A vacuum pump has a standard flange, but the line from the chamber is a rubber hose. This part connects the two inside a coater's cabinet.

- Pump side: KF16 flange to ISO 2861, 30 mm across, with a 15° back for the clamping collar. The seal's carrier ring is 17 mm across and enters each flange by about 2 mm. The closed collar covers the first 6 mm behind the sealing face.
- Hose side: wire-reinforced rubber, 13 mm bore, 21 mm outside, held by a worm clip 8 mm wide.
- The hose leaves in line with the flange and begins its bend 77 mm from the sealing face. The part must end before that.
- Pressure inside down to 0.02 mbar, air outside. The pump draws 0.44 l/s, so the passage should be as wide as the hose allows.
- Traces of pump oil; the pump runs at up to 70 °C.
- One per machine, 100 machines a year.

Both ends are round and share an axis, so the adapter is turned in one piece from 6061. There is no joint to leak, and bare aluminium stands oil and 70 °C.

The flange follows the standard: a 3 mm rim, a 15° back, and a recess 17.2 mm wide and 2.5 mm deep that centres the carrier ring with 0.1 mm around it.

A 20 mm body runs to 18 mm from the sealing face. Its end is a shoulder that stops the hose, 12 mm clear of the collar.

The tail is 13 mm across, the bore of the hose, and 24 mm long. Its last 6 mm is a single barb that rises to 14.2 mm. The clip sits on the plain part behind the barb, so the hose cannot slide back over it.

The passage is 10 mm, which leaves a wall of 1.5 mm in the tail. Air loads that wall with only 0.101 × 6.5 / 1.5 = 0.4 MPa; the thickness is there for the clip and for handling. At 42 mm overall, the part ends 35 mm before the hose bends.

CAD program (build123d, mm):

```python
"""Pump adapter."""

from math import radians, tan
from build123d import *

KF_D = 30
KF_RIM = 3
KF_RECESS = (17.2, 2.5)
KF_TUBE = 20
HOSE_BORE = 13
TAIL_Z = 18
BARB_L = 6
BARBS = 4
TAIL_BORE = 10
UP = (Align.CENTER, Align.CENTER, Align.MIN)
CUT = Mode.SUBTRACT


def rod(d, z0, z1, mode=Mode.ADD):
    with Locations((0, 0, z0)):
        Cylinder(d / 2, z1 - z0, align=UP, mode=mode)


def kf_flange(length, bore=16):
    """ISO 2861 KF16: the face on z = 0, its tube above."""
    with BuildPart() as flange:
        rod(KF_D, 0, KF_RIM)
        with Locations((0, 0, KF_RIM)):
            Cone(KF_D / 2, KF_TUBE / 2, (KF_D - KF_TUBE) / 2 * tan(radians(15)), align=UP)
        rod(KF_TUBE, 0, length)
        rod(KF_RECESS[0], 0, KF_RECESS[1], CUT)
        rod(bore, 0, length, CUT)
    return flange.part


with BuildPart() as adapter:
    add(kf_flange(TAIL_Z, TAIL_BORE))
    rod(HOSE_BORE, TAIL_Z, TAIL_Z + (BARBS - 1) * BARB_L)
    with Locations((0, 0, TAIL_Z + (BARBS - 1) * BARB_L)):
        Cone(HOSE_BORE / 2 + 0.6, HOSE_BORE / 2 - 0.4, BARB_L, align=UP)
    Hole(TAIL_BORE / 2)

result = adapter.part
```
